The tip holder of a 350 A MIG torch passes current and wire to the contact tip and lets the shielding gas out, up to 25 l/min. X runs forward from the rear of the nozzle's seat ring.

- Copper tube: M12 × 1, bore 7, ends at X = 29.5. The holder tightens on that end.
- A wave washer, 12.2 × 17 mm, needs a face at X = 16.5.
- Ceramic gas ring: bore 12.2, X 32 to 39, with a distributing groove from X = 33.5 to 37.5. It needs 0.8 mm of end play behind it.
- Contact tip: M6, 7 mm of thread, shoulder at X = 44.
- Wire liner, Ø4.5, is pushed through from behind and must find the tip.
- The nozzle round it has a bore of 20 mm, and 18.5 from X = 34.

It must come off with a spanner, hot and spattered. We build 300 torches a year.

Brass carries the current, threads cleanly and doesn't gall on the copper tube, so the holder is turned from brass bar.

The rear is Ø16, wide enough to press the wave washer, with an M12 × 1 thread ending in a relief. The Ø16 stops at X = 31.2, which gives the ceramic ring its 0.8 mm of play. From there the body is Ø12 and slides through the ring.

Two 2 mm drillings cross at X = 34.5 and make four outlets under the ring's groove. Together they have 12.6 mm², about 33 m/s at full flow. This is also the thinnest section for current: some 55 mm², or 6.4 A/mm².

From the holes on, the 7 mm bore narrows through a 60° cone to the tip's thread, so the liner can't catch on a step. Flats 10 mm across begin at X = 39, ahead of the ceramic, where a spanner reaches once the nozzle is off.

The part in build123d (millimetres):

```python
"""Tip holder."""

from collections import namedtuple
from math import hypot, radians, tan
from build123d import *

EDGE = 0.5  # lead-in and edge chamfer
Round = namedtuple("Round", "outside inside grooves threads", defaults=((), ()))
Arc = namedtuple("Arc", "radius")
Groove = namedtuple("Groove", "x width root top")
Thread = namedtuple("Thread", "d pitch start end male")
GAS_BORE = 7
TUBE_D = 12
INSULATOR_END = 15
INNER_TUBE_END = 29.5
WAVE_T, TIP_HOLDER_D, ORIFICE_X, ORIFICE_L, GAS_HOLE_X, GAS_HOLE_D, TIP_X, TIP_HOLDER_AF = 1.5, 16, 32, 7, 34.5, 2, 44, 10
TIP_SOCKET_L = 8.5
LEAD_IN = 60
LEAD_IN_TAPER = 2 * tan(radians(LEAD_IN / 2))
TIP_HOLDER_X = INSULATOR_END + WAVE_T  # the holder tightens on the copper tube's end; the wave washer behind it gives, and so doesn't hinder that
ORIFICE_PLAY = 0.8  # the ceramic orifice lies loose between tip holder and nozzle, so that the nozzle always tightens on the seat ring
TIP_HOLDER = Round([(TIP_HOLDER_X, TIP_HOLDER_D, 0.3), (ORIFICE_X - ORIFICE_PLAY, TIP_HOLDER_D, 0.3), (ORIFICE_X - ORIFICE_PLAY, TUBE_D), (TIP_X, TUBE_D, EDGE)],
                   [(TIP_HOLDER_X, TUBE_D, 0.3), (INNER_TUBE_END, TUBE_D), (INNER_TUBE_END, GAS_BORE), (TIP_X - TIP_SOCKET_L - (GAS_BORE - 6) / LEAD_IN_TAPER, GAS_BORE), (TIP_X - TIP_SOCKET_L, 6), (TIP_X, 6, 0.3)],
                   [Groove(INNER_TUBE_END - 2, 2, TUBE_D + 0.4, TUBE_D)], [Thread(TUBE_D, 1, TIP_HOLDER_X, INNER_TUBE_END - 2, False), Thread(6, 1, TIP_X, TIP_X - TIP_SOCKET_L, False)])


def outline(corners, inside=False):
    """One side of a turned body as points (x, diameter, radius of the arc that ends there), with its chamfers."""
    points = [c for c in corners if not isinstance(c, Arc)]
    arcs = {b: a.radius for a, b in zip(corners, corners[1:]) if isinstance(a, Arc)}
    face = 2 if inside else -2
    near = [(points[0][0], points[0][1] + face), *points, (points[-1][0], points[-1][1] + face)]
    line = []
    for before, point, after in zip(near, points, near[2:]):
        x, d, *leg = point
        if not leg:
            line.append((x, d, arcs.get(point, 0)))
        for other in (before, after) if leg else ():
            share = leg[0] / hypot(other[0] - x, (other[1] - d) / 2)
            line.append((x + (other[0] - x) * share, d + (other[1] - d) * share, 0))
    return line


def half_section(body):
    """The sketch that is revolved about X: outside, bore and grooves."""
    outer = outline(body.outside)
    inner = outline(body.inside, True) if body.inside else [(outer[0][0], 0, 0), (outer[-1][0], 0, 0)]
    with BuildSketch() as sketch:
        with BuildLine():
            for side in (outer, inner):
                for (x0, d0, _), (x1, d1, radius) in zip(side, side[1:]):
                    RadiusArc((x0, d0 / 2), (x1, d1 / 2), radius) if radius else Line((x0, d0 / 2), (x1, d1 / 2))
            for end in (0, -1):
                Line((outer[end][0], outer[end][1] / 2), (inner[end][0], inner[end][1] / 2))
        make_face()
        for groove in body.grooves:
            with Locations((groove.x + groove.width / 2, (groove.root + groove.top) / 4)):
                Rectangle(groove.width, abs(groove.top - groove.root) / 2, mode=Mode.SUBTRACT)
    return sketch.sketch


def facing(at, way):
    """A place whose Z points the given way: the mouth of a hole, or the seat of a screw."""
    return Location(Plane(at, z_dir=way))


def flats(across, start, length, turns=(0, 180)):
    """Flats along X; at turn 0 one faces +Z."""
    with Locations(*[Rot(turn, 0, 0) * Pos(start, 0, across / 2) for turn in turns]):
        Box(length, 2 * across, across, align=(Align.MIN, Align.CENTER, Align.MIN), mode=Mode.SUBTRACT)


Y = Vector(0, 1, 0)
Z = Vector(0, 0, 1)

with BuildPart() as part:
    revolve(half_section(TIP_HOLDER), Axis.X)
    flats(TIP_HOLDER_AF, ORIFICE_X + ORIFICE_L, TIP_X)
    with Locations(facing((GAS_HOLE_X, 0, 0), Y), facing((GAS_HOLE_X, 0, 0), Z)):
        Hole(GAS_HOLE_D / 2)

result = part.part
```
